Behind a drive tray's handle sits this block, which holds hinge and latch.

Datum: X back from the card bracket's face, Y from the tray's centre line, Z from the board's underside.

- Tray floor rests on it at Z 12.6; M2x5 screws come through 0.5 sheet at (13.6, 27.8) and (14.3, ±13).
- Drive starts at X 16.95. Track Z 2.57. A side pad at Y -36.05, X 5.5 to 8.5, Z 7.5 to 9.5 steadies the tray.
- Hinge pin 1.97 at (7.3, 29.5), knurled 2.08 over its lowest 2 mm; handle above Z 4.95. Open, its back lies on the line (8.6, 27.6) to (15.1, 31.3). A spring leg presses back at X 10.5, Y 24.
- Catch: slider X 8.95 to 11.15, Y -31.1 to -6; neck Y -28.5 to -26; slides 2 toward -Y. Its spring, 3.2 across, seats at Y -33.3, X 13.1, Z 10.8.

The pin takes 150 N backwards. Air enters at Y -17 to 23. 20,000 a year.

Hinge seat, two sets of stops, slide and spring seat must keep their places to each other, so I cast them in one zinc piece, with 1.5 walls on a 1.1 base and 1 degree of draft. The pin's seat is reamed and the bosses are tapped afterwards.

The pin is pressed into a boss 2 mm long and its other end is held by the tray's floor, so 150 N doesn't hang on the base alone. A sloping wall stops the open handle. The screw boss beside it ties that wall to the tray. The screws get 4.5 mm of thread.

The front wall has a gap from Y -30.5 to -26. The catch's 2.5 neck moves 2 mm in it, so its ends are the catch's stops. A cradle behind carries the spring and guides the slider.

A shoe reaches Y -35.95 at its foot and, after draft, runs 0.16 from the pad. The base is cut away behind X 11.5 between Y ±22.5 to let air through, with a low sill to stiffen what remains.

CAD program (CadQuery, mm):

```python
"""Front block."""

import math

import cadquery as cq

DRAFT = 1
DRIVE_ROOM = 70.4
PAN_T = 0.5
FLOOR_Z = 12.6
RAIL_Z = 2.6
PAN_Y = DRIVE_ROOM / 2 + PAN_T
SIDE_PLAY = 0.2
GUIDE_Y = PAN_Y + SIDE_PLAY
PAD_Y = GUIDE_Y + 0.15
PIVOT_X = 7.3
PIVOT_Y = 29.5
BORE_D = 2
SWING = 55
EAR_R = 2.3
HOOK_TIP, HOOK_ROOT = (3, 7.4), (EAR_R, 0)  # the back of the lever (the handle) from its pivot, while shut; swung open, it lies on the stop
WALL, BLOCK_Z, BASE_Z, BLOCK_X1, BLOCK_Y, SILL_Z = 1.5, RAIL_Z + 0.3, 4, 16.5, 34.8, 5.5
DUCT_X, DUCT_Y = 11.5, 22.5  # the base is cut away, so that air reaches the drive's free face
SHOE_Y, SHOE_L, SHOE_LEAD = PAD_Y - SIDE_PLAY / 2, 3.4, 2.5  # rests on the side pad while the lever works
BOSS_D, BOSS_CORE, PIN_BOSS_Z, BUTTRESS = 4.4, 4, 4.9, 3.2
BLOCK_SCREWS = [(13.6, 27.8), *[(BLOCK_X1 - BOSS_D / 2, s * 13) for s in (1, -1)]]  # the first ties the lever's stop to the pan
CATCH_TRAVEL = 2
SLIP = 0.1
SLIDE = 0.15
NECK_Y, NECK_W, ARM_Y = -28.5, 2.5, -25
SLIDER_X = PIVOT_X + WALL + SLIDE
SLIDER_T = 2.2
SLIDER_Y1 = -6
SPRING_D = 3.2
SPRING_Z = 10.8


def turned(point, angle):
    x, y = point
    a = math.radians(angle)
    return x * math.cos(a) - y * math.sin(a), x * math.sin(a) + y * math.cos(a)


def area(x0, x1, y0, y1, z, height, taper=0):
    """A rectangle, by its sides, raised from z."""
    return (
        cq.Workplane("XY", origin=((x0 + x1) / 2, (y0 + y1) / 2, z))
        .rect(abs(x1 - x0), abs(y1 - y0))
        .extrude(height, taper=taper)
    )


def drafted(points):
    """A wall with rounded corners raised from the base, its sides leaning inward."""
    outline = cq.Wire.makePolygon([(x, y, BASE_Z) for x, y in points], close=True)
    outline = outline.fillet2D(0.4, outline.Vertices())
    return cq.Workplane("XY").newObject([outline]).toPending().extrude(FLOOR_Z - BASE_Z, taper=DRAFT)


x0, x1, rear = PIVOT_X, BLOCK_X1, BLOCK_X1 - WALL
root, tip = (cq.Vector(PIVOT_X, PIVOT_Y) + cq.Vector(*turned(p, -SWING)) for p in (HOOK_ROOT, HOOK_TIP))
on_stop = lambda x: (x, root.y + (x - root.x) * (tip.y - root.y) / (tip.x - root.x))
knee, end = on_stop(x0 + BUTTRESS), on_stop(rear - WALL)
boss_x, boss_y = BLOCK_SCREWS[0]
shoe = [(x0, -SHOE_Y), (x0 + SHOE_L, -SHOE_Y), (x0 + SHOE_L + SHOE_LEAD, -BLOCK_Y), (x0, -BLOCK_Y)]

# base
base_t = BASE_Z - BLOCK_Z
block = area(x0, x1, -BLOCK_Y, BLOCK_Y, BLOCK_Z, base_t).cut(
    area(DUCT_X, x1, -DUCT_Y, DUCT_Y, BLOCK_Z, base_t)
)
for _, y in BLOCK_SCREWS[1:]:
    block = block.union(area(DUCT_X, x1, y - BOSS_D / 2, y + BOSS_D / 2, BLOCK_Z, base_t))
block = block.edges("|Z").filter(lambda e: abs(e.Center().x - DUCT_X) < 0.01).fillet(0.8)
block = block.union(cq.Workplane("XY", origin=(0, 0, BLOCK_Z)).polyline(shoe).close().extrude(base_t))
block = block.union(cq.Workplane("XY", origin=(PIVOT_X, PIVOT_Y, BLOCK_Z)).circle(EAR_R).extrude(base_t))

# walls
corner = drafted([
    *shoe[:3], (x1, -BLOCK_Y), (x1, -DUCT_Y), (rear, -DUCT_Y), (rear, WALL - BLOCK_Y),
    (x0 + WALL, WALL - BLOCK_Y), (x0 + WALL, NECK_Y - CATCH_TRAVEL), (x0, NECK_Y - CATCH_TRAVEL),
])
front = drafted([
    (x0, NECK_Y + NECK_W), (x0 + WALL, NECK_Y + NECK_W),
    (x0 + WALL, SLIDER_Y1 + 2 * WALL), (x0, SLIDER_Y1 + 2 * WALL),
])
stop = drafted([
    (knee[0], DUCT_Y), (knee[0] + WALL, DUCT_Y), (knee[0] + WALL, boss_y - 0.5),
    (boss_x + BOSS_D / 2, boss_y - 0.5), (boss_x + BOSS_D / 2, end[1]), end, knee,
])

# screw bosses; only one side of the first stands out of the lever's stop
wall_h = FLOOR_Z - BASE_Z
boss_top = BOSS_D / 2 - wall_h * math.tan(math.radians(DRAFT))
half_boss = (
    cq.Workplane(obj=cq.Solid.makeCone(BOSS_D / 2, boss_top, wall_h, angleDegrees=176))
    .rotate((0, 0, 0), (0, 0, 1), 182)
    .translate((boss_x, boss_y, BASE_Z))
)
block = block.union(corner).union(front).union(stop.union(half_boss))
for x, y in BLOCK_SCREWS[1:]:
    block = block.union(
        cq.Workplane(obj=cq.Solid.makeCone(BOSS_D / 2, boss_top, wall_h, cq.Vector(x, y, BASE_Z)))
    )

# cradle for the catch's spring, on whose front the slider bears
block = block.union(
    area(SLIDER_X + SLIDER_T + SLIDE, rear + 0.5, 1 - BLOCK_Y, ARM_Y - CATCH_TRAVEL - 0.5,
         BASE_Z, SPRING_Z - SPRING_D / 2 - SLIP - BASE_Z, DRAFT)
)
# a low sill stiffens the base along the duct
block = block.union(
    area(x0 + SLIP, DUCT_X - SLIP, SLIDER_Y1 + 0.5, DUCT_Y + 2, BASE_Z, SILL_Z - BASE_Z, DRAFT)
)
block = block.union(
    cq.Workplane(
        obj=cq.Solid.makeCone(EAR_R, EAR_R - SLIP, PIN_BOSS_Z - BASE_Z, cq.Vector(PIVOT_X, PIVOT_Y, BASE_Z))
    )
)

# screw cores and bores
for x, y in BLOCK_SCREWS:
    block = block.cut(cq.Workplane(obj=cq.Solid.makeCone(1.25, 1.1, BOSS_CORE, cq.Vector(x, y, BLOCK_Z))))
for places, d in (([(PIVOT_X, PIVOT_Y)], BORE_D), (BLOCK_SCREWS, 2)):
    block = block.cut(cq.Workplane("XY").pushPoints(places).circle(d / 2).extrude(FLOOR_Z + 1))

result = block
```
